Each rigid leg of a rolling robot is a tube that ends above a drive motor, and two of these brackets, one ahead and one behind, join it to the sole. Sizes are mm: out from the leg's centre line, and up from the sole's top.

- Tube: flat wall 15 out, starting 61 up. M4 threads at ±8.5 sideways, 81 up; holes for 4 mm pins at ±8.5, 69 up.
- Sole: clearance holes at ±8.5 sideways, 24 out, for M4 screws from below; a 4 mm pin hole midway between them.
- Motor: lies crosswise between the brackets, moves up and down, and fills the space up to 18.5 out from 4 to 50 up.
- Boot shell: about 40 out.
- The pins must set the leg's angle, since nothing else does.
- Load: 120 N up or down when somebody pushes the robot's chest.
- 2,000 a year, indoors.

The motor stands in the direct path from tube to sole, so the bracket steps round it: a foot on the sole, an upright 33 to 36 mm out, a step back in above the motor, and a flange against the tube. That is one strip of 3 mm S235, 30 mm wide, with three bends, zinc-plated.

The step costs a lever of 18 mm between flange and upright. 120 N there is 2.2 N m; on 30 × 3² / 6 = 45 mm³ that is 48 MPa, against a yield of 235.

The foot points inward, toward the motor, which keeps the bracket 36 mm out and inside the boot shell. Its two 5.4 mm holes take clinch nuts for the screws from below. The flange has 4.5 mm clearance holes for the tube's threads. Three holes of 3.98 mm, one in the foot and two in the flange, grip the pins. They are made after bending, so the bends' scatter doesn't tilt the leg.

CAD program (CadQuery, mm):

```python
"""Ankle bracket. One before and one behind each leg's tube; they straddle the wheel's motor.
Heights (z) count from 15 mm below the sole's top."""

import cadquery as cq

LEFT, RIGHT = 1, -1  # the way along x of a limb
STEEL = 3
CLINCH = {3: (4.2, 6.3, 1.5), 4: (5.4, 7.9, 2)}  # hole, body and height of clinch nuts
DOWEL_TIGHT = 3.98
STRUT_Y = 15
SOLE_Z = 10
SOLE_THICK = 5
SOLE_TOP = SOLE_Z + SOLE_THICK
ANKLE_WIDE = 30
ANKLE_Y = (17.5, 24, 36)
ANKLE_Z = (72, 84, 96, 108)
ANKLE_PITCH = 17

ANKLE_DOWELS, ANKLE_BOLTS, SOLE_BOLTS = ([(side * ANKLE_PITCH / 2, v) for side in (LEFT, RIGHT)] for v in (*ANKLE_Z[1:3], ANKLE_Y[1]))  # in an ankle bracket
SOLE_DOWELS = [(0, ANKLE_Y[1])]
CLINCH_HOLE = CLINCH[4][0]


def holes(at, spots, d, reach=3):
    """Holes through the sheet that lies at this plane."""
    return cq.Workplane(at).pushPoints(spots).circle(d / 2).extrude(reach, both=True)


h, (toe, _, back), (step, *_, top) = STEEL / 2, ANKLE_Y, ANKLE_Z

# Corners (y, z) of the bends, on either side of the sheet
inner = [(back - STEEL, SOLE_TOP + STEEL), (back - STEEL, step - STEEL), (STRUT_Y + STEEL, step)]
outer = [(back, SOLE_TOP), (back, step), (STRUT_Y, step - STEEL)]

piece = (
    cq.Workplane("YZ")
    .polyline([
        (toe, SOLE_TOP), outer[0], outer[1], inner[2], (STRUT_Y + STEEL, top),
        (STRUT_Y, top), outer[2], inner[1], inner[0], (toe, SOLE_TOP + STEEL),
    ])
    .close()
    .extrude(ANKLE_WIDE / 2, both=True)
)
for corners, radius in ((inner, STEEL), (outer, 2 * STEEL)):
    for y, z in corners:
        piece = piece.edges(cq.selectors.NearestToPointSelector((0, y, z))).fillet(radius)

foot = cq.Plane.named("XY", origin=(0, 0, SOLE_TOP + h))
flange = cq.Plane.named("XZ", origin=(0, STRUT_Y + h, 0))
result = (
    piece
    .cut(holes(foot, SOLE_BOLTS, CLINCH_HOLE))
    .cut(holes(foot, SOLE_DOWELS, DOWEL_TIGHT))
    .cut(holes(flange, ANKLE_BOLTS, 4.5))
    .cut(holes(flange, ANKLE_DOWELS, DOWEL_TIGHT))
)
```
